To lock a sliding antenna arm, a pad presses a 15 × 15 mm rail down with about 1.5 kN, and this part holds against it from below. It hangs on two M5 screws from above, 14 mm to either side of the pad's axis and reaching 14 mm into it, drawn against shims whose underside lies 16.2 mm above the rail's; unlocked, the rail must slide with 0.05 mm to spare. The rail's carriage begins 9.6 mm behind the axis, a rubber buffer 10 mm high under the rail must strike the part 9 mm ahead of it when the arm is fully out, the deck lies 20 mm below the rail, and 200 outdoor robots a year need one each.

A U-shaped block round the rail does three jobs: it backs the clamp, sets the running gap and stops the arm.

The slot is 16.25 mm deep, 0.05 more than the distance from shims to rail. Top face and slot are milled in one set-up, so this depth doesn't depend on re-clamping, and shims take up the rest. At 16 mm wide, the slot clears the rail's sides by 0.5 mm each.

The floor is 10 mm thick. With the load taken in the middle between the screws, 750 × 14 / (18 × 10² / 6) = 35 MPa, which 6061-T6 bears easily. It also gives the buffer a face of its full height.

The arms are 12 mm wide and tapped M5 right through. Along the rail the jaw is 18 mm long: its front lies 9 mm ahead of the axis, where the buffer should strike, and its rear stays 0.6 mm off the carriage.

CAD program (FreeCAD, mm):

```python
"""Clamp jaw. Its two screws tie it to the piece from which the pad is pressed down, so that the pad's force doesn't pass through the carriage.

The origin lies on the pad's axis, in the jaw's top face.
"""

import FreeCAD as App
import Part
from FreeCAD import Vector

SIDES = (1, -1)
CARRIAGE_H = 28
CLAMP_W = 40
CLAMP_T = 11.5
CLAMP_SCREW_X = 14
JAW_L = 18
JAW_FLOOR = 10
JAW_SLOT = 16
JAW_PLAY = 0.05
JAW_SHIM = (5, 10, 0.3)  # DIN 988, chosen from 0.1 to 0.5 thick until a feeler of JAW_PLAY just passes between jaw and rail
JAW_DEPTH = CARRIAGE_H - CLAMP_T - JAW_SHIM[2] + JAW_PLAY


def pairs(z, *points):
    """Seats at (x, y) and (-x, y)."""
    return [Vector(side * x, y, z) for x, y in points for side in SIDES]


JAW_SEATS = pairs(0, (CLAMP_SCREW_X, 0))


def disc(d, z0, z1):
    return Part.makeCylinder(d / 2, abs(z1 - z0), Vector(0, 0, min(z0, z1)))


def slab(x, y, z):
    size = [abs(b - a) for a, b in (x, y, z)]
    return Part.makeBox(*size, Vector(min(x), min(y), min(z)))


def bore(shape, places, d, depth):
    """Holes down from each place."""
    return shape.cut([disc(d, 0.5, -depth).translated(place) for place in places])


jaw = slab((-CLAMP_W / 2, CLAMP_W / 2), (-JAW_L / 2, JAW_L / 2), (-JAW_DEPTH - JAW_FLOOR, 0))
jaw = jaw.cut(slab((-JAW_SLOT / 2, JAW_SLOT / 2), (-JAW_L, JAW_L), (-JAW_DEPTH, 0)))
jaw = bore(jaw, JAW_SEATS, 5, JAW_DEPTH + JAW_FLOOR + 1)

result = jaw
Part.show(result)
```
